Between two decks 60 mm apart, this piece holds the root of a drone's arm, a 40 mm tube that rises outward at 2° and must come out for repair. Take the datum on the arm's axis, 31 mm above the lower deck: both decks have 4.5 mm holes at ±34 along the arm and ±13 across, the tube's end lies 36 inboard, and it has a 4.1 mm hole on top, 34 outboard, under an 8 mm driver hole in the upper deck; two 7 mm driver holes lie at ±34 along and 27 to the left, looking outward. The rotor lifts with up to 200 N, 608 mm outboard, in wet air, and 1,200 are needed a year.

The arm brings 200 × 0.608 = 122 N m. Two rings 68 mm apart turn that into 1.8 kN each, or 0.9 kN on each of a ring's two M4 screws if one deck takes it all.

I mill both rings in one piece of 6061-T6, joined by side webs 24 mm high and about 2.4 mm thick. One boring pass at 2° then lines up both seats, and the tube slides in without binding. Separate rings would depend on the decks' holes for that.

The bore is 40.1 mm and ends in a shoulder with a 37 mm opening, so the tube stops at its depth and the leads pass. A threaded hole on top takes the screw that stops it turning.

A 1.6 mm slit along one side, cut last, lets two M4 screws close the rings. They lie under the driver holes, so the arm comes out with the deck on. The feet are tapped above and below.

The part in CadQuery (millimetres):

```python
"""Root clamp. Two slit rings between the plates, joined by side webs that carry the arm's moment. Its bore rises with the arm and ends in a shoulder"""

import cadquery as cq

LOWER_TOP = 557
FRAME_GAP = 60
ARM_Z = 588
UPPER_Z = LOWER_TOP + FRAME_GAP
ROOT_R, ROOT_SPAN, ROOT_W, ROOT_T, ROOT_WEB, ROOT_BOLT, ROOT_PINCH = 112, 68, 45, 8, 12, 13, 27
ROOT_WAY, ROOT_RECESS = 37, 4  # the bore of the shoulder that a tube stops on; room for the head of the screw that clocks it
DIHEDRAL = 2
ARM_D = 40
ARM_START = 76
TUBE_PLAY = 0.1
FOLD_BORE = ARM_D + TUBE_PLAY
SLIT = 1.6
PITCH = {2: 0.4, 2.5: 0.45, 3: 0.5, 4: 0.7, 5: 0.8, 6: 1, 8: 1.25, 10: 1.5}
TAP_DRILL = {2: 1.6, 2.5: 2.05, 3: 2.5, 4: 3.3, 5: 4.2, 6: 5, 8: 6.8, 10: 8.5}
CLEAR = {2: 2.4, 2.5: 2.9, 3: 3.4, 4: 4.5, 5: 5.5, 6: 6.6, 8: 9}


def both_sides(half):
    """A symmetric outline from its +x half, which runs toward +y."""
    return [*half, *[(-x, y) for x, y in reversed(half)]]


inner, end, side, reach = (ROOT_SPAN - ROOT_T) / 2, (ROOT_SPAN + ROOT_T) / 2, ROOT_W / 2, ROOT_PINCH + 4
low, top, foot, shoulder = LOWER_TOP - ARM_Z, UPPER_Z - ARM_Z, ROOT_BOLT + 5, 17

# Side webs and pinch ears, with the hollow corners rounded
clamp = (
    cq.Workplane("XY")
    .polyline([(-end, -side), (end, -side), (end, reach), (inner, reach), (inner, side), (-inner, side), (-inner, reach), (-end, reach)])
    .close()
    .extrude(ROOT_WEB, both=True)
    .edges("|Z")
    .edges(cq.selectors.BoxSelector((-inner - 1, side - 1, -1), (inner + 1, side + 1, 1)))
    .fillet(6.2)
)

# Rings
ring = both_sides([(6.5, low + ROOT_RECESS), (6.5, low), (foot, low), (foot, -shoulder), (side, -shoulder), (side, shoulder), (foot, shoulder), (foot, top), (6.5, top), (6.5, top - ROOT_RECESS)])
for x in (-end, inner):
    clamp = clamp.union(cq.Workplane("YZ", origin=(x, 0, 0)).polyline(ring).close().extrude(ROOT_T))

# Bore with its shoulder and lead-in, tilted with the arm
stop, mouth = ARM_START - ROOT_R, end + 0.8
bore = (
    cq.Workplane("XY")
    .polyline([
        (stop - ROOT_T, 0),
        (stop - ROOT_T, ROOT_WAY / 2),
        (stop, ROOT_WAY / 2),
        (stop, FOLD_BORE / 2),
        (mouth - 1.8, FOLD_BORE / 2),
        (mouth, FOLD_BORE / 2 + 1.8),
        (mouth, 0),
    ])
    .close()
    .revolve(360, (0, 0, 0), (1, 0, 0))
    .rotate((0, 0, 0), (0, 1, 0), -DIHEDRAL)
)
clamp = clamp.cut(bore)

# Slit, and the hole of the screw that clocks the tube
clamp = clamp.cut(cq.Workplane("XY").box(2 * end, reach, SLIT, centered=(True, False, True)))
clamp = clamp.cut(cq.Workplane("XY").center(ROOT_SPAN / 2, 0).circle(4 / 2).extrude(top))

# Clamp screws across the slit: clearance in the upper jaw, thread through the lower one
pinch = cq.Workplane("XY").pushPoints([(-ROOT_SPAN / 2, ROOT_PINCH), (ROOT_SPAN / 2, ROOT_PINCH)])
clamp = clamp.cut(pinch.circle(CLEAR[4] / 2).extrude(ROOT_WEB))
clamp = clamp.cut(pinch.circle(4 / 2).extrude(-ROOT_WEB))

# Blind tapped holes for the plates, with the drill's run-out below the thread
for z, way in ((low, 1), (top, -1)):
    for d, depth in ((4, 7.6), (TAP_DRILL[4], 7.6 + 3 * PITCH[4])):
        clamp = clamp.cut(
            cq.Workplane("XY", origin=(0, 0, z))
            .rarray(ROOT_SPAN, 2 * ROOT_BOLT, 2, 2)
            .circle(d / 2)
            .extrude(way * depth)
        )

result = clamp
```
